This is the straight middle of a robot's upper arm, between two corner pieces whose shoulders lie 45 and 355 mm from the shoulder axis. Each corner piece enters it with a bonded spigot, 65.5 mm across and 18 mm long, clocked by a 3 mm pin 9 mm from the tube's end. A belt-tensioner block of the same diameter, 24 mm long, is bonded inside with its near face at 304 mm, and its jack screws are reached from one side through an opening from 305 to 329 mm, between 16 mm to the right of the centre line and 27 mm to the left, seen from outside with the shoulder end down. The clocking pins are on this side too. Bending or twist reaches 39 Nm before the drives slip, and the five belts inside draw the corner pieces together with up to 1,530 N. The arm is used outdoors, and 100 are built a year.

A drawn 6061-T6 tube of 68 x 1.5 mm needs only facing to its 310 mm, boring, two pin holes and one milled window. As drawn, its 65 mm inside is too small for the spigots, so I bore both ends to 65.6 mm. That leaves a 0.05 mm glue line all round and a true seat.

The near bore is 19 mm deep. The far one runs 51 mm, to 304 mm, so its end is the stop for the tensioner block. The window is 43 x 24 mm with 5 mm corners. Two 3 mm holes on the same side take the clocking pins.

The bored wall is 1.2 mm. There 39 Nm of bending gives 39,000 / (π x 33.4² x 1.2) = 9 MPa, and the belts add 1,530 / (2π x 33.4 x 1.2) = 6 MPa. The window rather more than doubles their sum, to about 34 MPa, still far below yield. The outside is painted against weather.

CAD program (OpenSCAD, mm):

```openscad
// Upper arm tube.

$fn = 192;
eps = 0.01;

UPPER_LENGTH = 400;
TENSIONER_Z = 304;
TENSIONER_T = 24;
HATCH_Y = [-16, 27];
ARM_R = 34;
ARM_WALL = 1.5;
STUB = 45;
KNUCKLE_WALL = 4.5;
SPIGOT_L = 18;
TUBE_SKIM = 0.3;  // bored out of each drawn tube's wall where a spigot is bonded in
CLOCK_PIN = [3, 8];

HATCH_Z = TENSIONER_Z + TENSIONER_T / 2 + 1;

// The opening over the jack screws, seen along X.
module hatch_window(r = 5) {
    translate([(HATCH_Y[0] + HATCH_Y[1]) / 2, HATCH_Z])
        offset(r = r)
            square([HATCH_Y[1] - HATCH_Y[0] - 2 * r, TENSIONER_T - 2 * r], center = true);
}

CLOCK_Z = STUB + SPIGOT_L / 2;

// Drawn tube, faced to length and bored at each end up to z = near and z = far.
module bored_tube(r, wall, start, end, near, far, chamfer = 0.3) {
    raw = r - wall;
    bore = r - wall + TUBE_SKIM;
    rotate_extrude()
        polygon([
            [bore, start + chamfer], [bore + chamfer, start],
            [r, start], [r, end],
            [bore + chamfer, end], [bore, end - chamfer],
            [bore, far], [raw, far],
            [raw, near], [bore, near]
        ]);
}

difference() {
    bored_tube(ARM_R, ARM_WALL, STUB, UPPER_LENGTH - STUB, STUB + SPIGOT_L + 1, TENSIONER_Z);

    translate([-ARM_R - eps, 0, 0])
        rotate([90, 0, 90])
            linear_extrude(ARM_R + eps)
                hatch_window();

    for (z = [CLOCK_Z, UPPER_LENGTH - CLOCK_Z])
        translate([-ARM_R - eps, 0, z])
            rotate([0, 90, 0])
                cylinder(d = CLOCK_PIN[0], h = KNUCKLE_WALL + eps);
}
```
